This lever is the lower end of a swinging frame that moves a patient's fingers. It also sets the frame's hard limits. All sizes are from its pivot axis, in mm.

It turns on a fixed brass bush, 6.92 in diameter, with 2.3 between flange and washer. The flange is on top, 10 in diameter and 0.5 thick, and seats against the underside of a fixed pivot arm. At the other end a link is riveted under it by two 3.2 mm blind rivets, 37 out and 5 to each side of the centreline. The link's bend begins 43.5 out.

A fixed steel post, 4 in diameter, hangs 8 from the axis, opposite the lever at mid-swing. It reaches 2.5 below the bush's flange seat. The post must stop the lever after 115 degrees of swing in all and may take 212 N. Allow 0.4 sideways so that the bush can be aligned. No finger may get caught. 60 a year, indoors.

Bearing and hard stop fit into one flat blank: the post runs in a closed, curved slot around the pivot. The slot is 4.8 mm wide, which gives the post its 0.4 mm on each side and keeps fingers out.

In 2 mm 5052-H32 the lever has 0.3 mm end play on the bush, and the post ends flush with its underside. At 212 N the post bears on the slot's end with 212 / (4 x 2) = 27 MPa.

The arm is 20 mm wide and ends 42.5 mm out, clear of the link's bend. Around the slot the eye grows to 22 mm and is shifted 3 mm away from the arm. This leaves about 1.9 mm of metal outside the slot at its ends, and 2.1 mm between slot and pivot hole.

The laser cuts the outline and slot. The 7 mm pivot hole is cut under size and reamed for a true running fit. The shape is symmetrical, so it fits either way up.

The part in CadQuery (millimetres):

```python
"""Idler. The ends of its curved slot are the hard stops of the crank, the matching lever on the motor's shaft at the frame's upper end."""

import math
import cadquery as cq

OPEN_ANGLE, SHUT_ANGLE = 45, -60  # the crank at the ends of the controller's stroke
OVERRUN = 5  # from each end of the stroke to its hard stop
OPEN_STOP, SHUT_STOP = OPEN_ANGLE + OVERRUN, SHUT_ANGLE - OVERRUN
STRIP_T = 2
THIN_T = 1.5
LEG_GAUGE = 9  # rivet line on an angle's leg, from the heel
CORNER_R = 1.5
RIVET_HOLE = 3.3
RIVET_PITCH = 10
IDLER_W = 20
PIVOT_D = 7
STOP_D = 4
STOP_RADIUS = 8
STOP_PLAY = 0.4  # on each side, so that the bush can be set in line with the motor's shaft
EYE_D, EYE_SHIFT = 22, 3  # the idler's end, drawn out under the pivot arm
LINK_HEEL = 46.5  # the links' outer face, from the shaft
LINK_FACE = LINK_HEEL - THIN_T
SLOT_W = 2.5
CLIP_FACE = LINK_FACE - SLOT_W
CORNER_RIVETS = [(LINK_HEEL - LEG_GAUGE - 0.5, k * RIVET_PITCH / 2) for k in (-1, 1)]


def lever(width):
    """Crank or idler: round at the axis, and square where the link is riveted on."""
    return (
        cq.Workplane("XY")
        .moveTo(0, width / 2)
        .lineTo(CLIP_FACE, width / 2)
        .lineTo(CLIP_FACE, -width / 2)
        .lineTo(0, -width / 2)
        .threePointArc((-width / 2, 0), (0, width / 2))
        .close()
        .extrude(STRIP_T)
        .edges("|Z").edges(">X").fillet(CORNER_R)
        .faces(">Z").workplane(origin=(0, 0, 0))
        .pushPoints(CORNER_RIVETS)
        .hole(RIVET_HOLE)
    )


sweep = OPEN_STOP - SHUT_STOP - 2 * math.degrees(STOP_PLAY / STOP_RADIUS)
r_in = STOP_RADIUS - STOP_D / 2 - STOP_PLAY
r_out = STOP_RADIUS + STOP_D / 2 + STOP_PLAY
c, s = -math.cos(math.radians(sweep / 2)), math.sin(math.radians(sweep / 2))
track = (
    cq.Workplane("XY")
    .moveTo(r_out * c, r_out * s)
    .threePointArc((-r_out, 0), (r_out * c, -r_out * s))
    .tangentArcPoint((r_in * c, -r_in * s), relative=False)
    .threePointArc((-r_in, 0), (r_in * c, r_in * s))
    .tangentArcPoint((r_out * c, r_out * s), relative=False)
    .close()
    .extrude(STRIP_T)
)

eye = cq.Workplane("XY").center(-EYE_SHIFT, 0).circle(EYE_D / 2).extrude(STRIP_T)

idler = (
    lever(IDLER_W)
    .union(eye)
    .edges("|Z").edges("<X").fillet(EYE_D / 2)
    .cut(track)
    .faces(">Z").workplane(origin=(0, 0, 0))
    .hole(PIVOT_D)
)

result = idler
```
